A hot gas pipe crosses a chiller's compressor bay under a steel shelf, with a 0.24 kg valve at one end. It needs a support so that it doesn't ring with the compressor.

Datum: the pipe's axis at the support point; x along the pipe away from the valve, y across it, z up; mm.
- Pipe: 7.94 outside, up to 90 °C, and it lengthens as it warms.
- Clip round the pipe: bought, band 10 × 1.2, with an M4 screw from below at y −12.
- Shelf underside at z 79, with two 4.1 holes at x 24, y −13 and 3.
- Excitation: 58 Hz, mainly sideways and up and down.
- Fitted after the pipe is brazed in place.
- Quantity: 1,500 a year.

Sideways stiffness matters; stiffness along the pipe would only fight its growth. A flat web set square across the pipe gives both. At 30 mm wide, 1.5 mm thick and 72 mm high, and with its top held still, it resists about 5,000 N/mm sideways but only some 14 N/mm along the pipe.

The top foot doesn't hold it that still. The rivets sit 14 mm to one side of the web, and a sideways push at the pipe, 78 mm below, twists that strip of foot. In plain torsion this leaves 80,000 × (30 × 1.5³ / 3) / (14 × 78²), about 32 N/mm. With the whole valve on it, the hanger would sway at about 58 Hz, in step with the compressor. The shelf props one side of the foot, so the true figure is somewhat higher, but not surely enough. Before it is made, the sheet must go up to 2 mm, with the faces on clip and shelf kept where they are. The same sum then gives 75 N/mm and 89 Hz, and the web stays soft along the pipe, at some 34 N/mm.

The rest follows from the two ends. A 20 mm foot at the bottom lies on the clip and has a pressed-in M4 clinch nut, so the screw goes in from below with no spanner above. The top foot turns the other way, 24 mm past the web, where its two 4.1 mm rivet holes are clear of the clip and can be reached through the shelf.

It is a Z of galvanised DX51D, turret punched, with two bends and no paint. Both bends have the sheet's thickness as inside radius.

CAD program (FreeCAD, mm):

```python
"""Pipe hanger."""

import FreeCAD as App
import Part
from FreeCAD import Vector

FORE = Vector(0, 1, 0)
UP = Vector(0, 0, 1)
DOWN = Vector(0, 0, -1)
BOTH = (1, -1)
FRAME = 1.5
PLATE = 2
SHELF_Z = 401
CLINCH_HOLE = 5.4
CLIP = 1.2
LINE = (7.94, 0.7)
BYPASS_TOP = 320
HANGER_SPAN = (-20, 10)
CLIP_REACH = 12


def holes(sheet, places, d):
    """Holes through the sheets that lie under fasteners."""
    for point, axis in places:
        sheet = sheet.cut(Part.makeCylinder(d / 2, 9, point - axis * (2 + 9 / 2), axis))
    return sheet


def bent(points, t, span):
    """Sheet folded up and out again along a middle line, over a span along y."""
    (start, low), (web, _), (_, top), (end, _) = points
    h = t / 2
    outer = [(web + h, low - h), (web - h, top + h)]
    inner = [(web - h, low + h), (web + h, top - h)]
    outline = [
        (start, low - h), outer[0], inner[1], (end, top - h),
        (end, top + h), outer[1], inner[0], (start, low + h),
    ]
    corners = [Vector(x, min(span), z) for x, z in outline]
    profile = Part.Face(Part.makePolygon(corners + corners[:1]))
    sheet = profile.extrude(FORE * (max(span) - min(span)))
    middle = sum(span) / 2
    for bends, radius in ((inner, 1.5 * t - h), (outer, 1.5 * t + h)):
        centres = [Vector(x, middle, z) for x, z in bends]
        edges = [e for e in sheet.Edges
                 if any((e.CenterOfMass - c).Length < 0.01 for c in centres)]
        sheet = sheet.makeFillet(radius, edges)
    return sheet


# in the hanger's own frame
HANGER_SCREW = (Vector(0, -CLIP_REACH, LINE[0] / 2), DOWN)
HANGER_HOLES = [(Vector(24, sum(HANGER_SPAN) / 2 + s * 8, SHELF_Z - BYPASS_TOP), UP) for s in BOTH]

low, top = LINE[0] / 2 + CLIP + FRAME / 2, SHELF_Z - PLATE - BYPASS_TOP - FRAME / 2
hanger = bent([(-10, low), (10, low), (10, top), (34, top)], FRAME, HANGER_SPAN)
hanger = holes(hanger, [HANGER_SCREW], CLINCH_HOLE)
hanger = holes(hanger, HANGER_HOLES, 4.1)

result = hanger
Part.show(result)
```
